This plate is the bottom of a robot's box. The battery stands on it and the camera head hangs from it.

Datum: the middle of its top face, x along the robot, y across; body width 290 mm.
- Side frames stand on it along y = ±140, in notches 300.6 long and 5 deep, with M4 threads at (±105, ±140).
- A belly panel lies flat beneath. Its M4 screws pass into the frames at x = 0, ±70, ±140.
- The head's plate has eight M4 screws: (±80, ±80), (±80, 0), (0, ±80).
- M4 screws hold the battery straps at (±110, ±66), the drawer at (-133, ±66) and its stop at (-88, -55.5).
- Two 4 mm cables run under the battery from (±70, 70) to a central 30 mm opening.

It carries 11 kg in all. 100 a year.

The notches leave room for a plate 300 x 290 x 5 mm. Everything on it is flat, so it is laser-cut from 6061 plate, drilled, countersunk, tapped and anodised black.

Between the frames the load bends it with 108 N x 0.28 / 4 = 7.6 N m. Across the middle 190 mm of width remains, and the stress is 7,600 / (190 x 5² / 6) = 10 MPa. So there is metal to spare, and six windows take out about 0.28 kg: four of 110 x 36 and two of 36 x 80 mm.

Two slots, 8 mm wide at 45°, lead to the central hole. A 4 mm cable lies within the plate's thickness there, clear of the battery above.

Four countersunk screws from below hold the plate to the frames by itself, so it stays up when the belly panel is off. The screws for head, straps and drawer have M4 threads in the plate, seven turns deep.

The model, in CadQuery:

```python
"""Floor."""

import math
import cadquery as cq

BODY_W = 290
FRAME_T = 10
FRAME_Y = (BODY_W - FRAME_T) / 2
BELLY_SCREW_X = (-140, -70, 0, 70, 140)
FLOOR_L, FLOOR_T, FLOOR_SCREW_X = 300, 5, 105
CABLE_SLOT, CABLE_SLOT_W = 70, 8
STRAP_X = 110
STRAP_Y = 66
DRAWER_X = -133
DRAWER_STOP = (-88, -55.5)
ADAPTER_BOLTS = 160
ADAPTER_BORE = 30
CLEAR = {4: 4.5}
SUNK_HEAD = 2.24


def grid(w, h, at=(0, 0)):
    return [(at[0] + i * w / 2, at[1] + j * h / 2) for i in (-1, 1) for j in (-1, 1)]


def circle(pcd, count, start=0, at=(0, 0)):
    turns = [math.radians(start + 360 * k / count) for k in range(count)]
    return [(at[0] + pcd / 2 * math.cos(t), at[1] + pcd / 2 * math.sin(t)) for t in turns]


def both(width):
    return (-width / 2, width / 2)


BELLY_SCREWS = [(x, y) for x in BELLY_SCREW_X for y in both(2 * FRAME_Y)]
ADAPTER_SCREWS = grid(ADAPTER_BOLTS, ADAPTER_BOLTS) + circle(ADAPTER_BOLTS, 4)
FLOOR_FIXING = grid(2 * FLOOR_SCREW_X, 2 * FRAME_Y)  # these hold it with the belly panel off
FLOOR_STRAPS = grid(2 * STRAP_X, 2 * STRAP_Y) + [DRAWER_STOP]
DRAWER_SCREWS = [(DRAWER_X, y) for y in both(2 * STRAP_Y)]

floor = (
    cq.Workplane("XY")
    .rect(FLOOR_L, BODY_W)
    .extrude(-FLOOR_T)
    .edges("|Z")
    .fillet(3)
)
floor = floor.cut(cq.Workplane("XY").circle(ADAPTER_BORE / 2).extrude(-FLOOR_T))

for side in (-1, 1):  # the head's cables lie in these, under the battery
    slot = (
        cq.Workplane("XY")
        .pushPoints([(side * CABLE_SLOT / 2, CABLE_SLOT / 2)])
        .slot2D(CABLE_SLOT * math.sqrt(2) + CABLE_SLOT_W, CABLE_SLOT_W, side * 45)
        .extrude(-FLOOR_T)
    )
    floor = floor.cut(slot)

end_windows = cq.Workplane("XY").rarray(150, 212, 2, 2).rect(110, 36).extrude(-FLOOR_T).edges("|Z").fillet(10)
side_windows = cq.Workplane("XY").rarray(228, 1, 2, 1).rect(36, 80).extrude(-FLOOR_T).edges("|Z").fillet(10)
floor = floor.cut(end_windows).cut(side_windows)

tapped = cq.Workplane("XY").pushPoints(FLOOR_STRAPS + ADAPTER_SCREWS + DRAWER_SCREWS).circle(4 / 2).extrude(-FLOOR_T)
clearance = cq.Workplane("XY").pushPoints(BELLY_SCREWS).circle(CLEAR[4] / 2).extrude(-FLOOR_T)
floor = floor.cut(tapped).cut(clearance)

result = (
    floor.faces("<Z")
    .workplane(origin=(0, 0, -FLOOR_T))
    .pushPoints(FLOOR_FIXING)
    .cskHole(CLEAR[4], SUNK_HEAD * 4, 90)
)
```
